- 240,000 a year: four on each toy quadcopter, which stands and rolls on them.
- Datum: the side face of the leg's hub, on the axle line.
- Axle: a fixed steel pin, 2 mm across, 10 mm above the ground.
- The pin's head is 3.6 mm across and 0.8 mm thick. Its inner face is 3.25 mm from the datum.
- The wheel must turn freely between hub and head with no grease, and the head should not stick out past the tyre.
- Load: knocks of up to 10 N on the tyre, from any side.
- Used on floors and paving. It should look like an aircraft wheel with spokes.

The axle's height fixes the diameter at 20 mm. Polypropylene runs dry on steel. A 10 N side knock at the tread presses the bore's edges at about 6 × 100/(2 × 3²) = 33 MPa, near its yield, so that is to be tested.

The hub is 3 mm long in a gap of 3.25 mm, so the wheel has 0.25 mm of end play, and the 2.2 mm bore leaves 0.2 mm on the pin. The tyre is 4 mm wide, 1 mm more than the hub, which sinks the pin's head into the wheel; only with the wheel hard against the leg does the head stand 0.05 mm proud.

A 1 mm web joins hub and rim. Six spokes, 0.8 mm thick, stand 1.35 mm proud of it; they give the look and stiffen the web against side knocks. The tread is largest at mid width and falls 0.1 mm to each side, with rounded shoulders. The moulding tool therefore parts round the tread and needs no slides.

The model, in CadQuery:

```python
"""Wheel. Its inner face is z = 0."""

import cadquery as cq

WHEEL_D = 20
WHEEL_W = 4
WHEEL_HUB = 3
SPOKES = 6
AXLE_D = 2

r, tyre, web = WHEEL_D / 2, 2.4, (0.6, 1.6)
section = [
    (AXLE_D / 2 + 0.1, 0), (2.3, 0), (2.4, web[0]), (r - tyre - 0.3, web[0]), (r - tyre, 0), (r - 0.1, 0),
    (r, WHEEL_W / 2), (r - 0.1, WHEEL_W), (r - tyre + 0.5, WHEEL_W),
    (r - tyre + 0.3, web[1]), (2.5, web[1]), (2.4, WHEEL_HUB), (AXLE_D / 2 + 0.1, WHEEL_HUB),
]
wheel = (
    cq.Workplane("XZ")
    .polyline(section)
    .close()
    .revolve(360, (0, 0, 0), (0, 1, 0))
    .edges("%CIRCLE")
    .edges(cq.selectors.RadiusNthSelector(-2))
    .fillet(1.4)
)
spokes = (
    cq.Workplane("XY", origin=(0, 0, web[1]))
    .polarArray((r - tyre + 2.9) / 2, 0, 360, SPOKES)
    .rect(r - tyre - 1.5, 0.8)
    .extrude(WHEEL_HUB - web[1] - 0.05)
)

result = wheel.union(spokes)
```
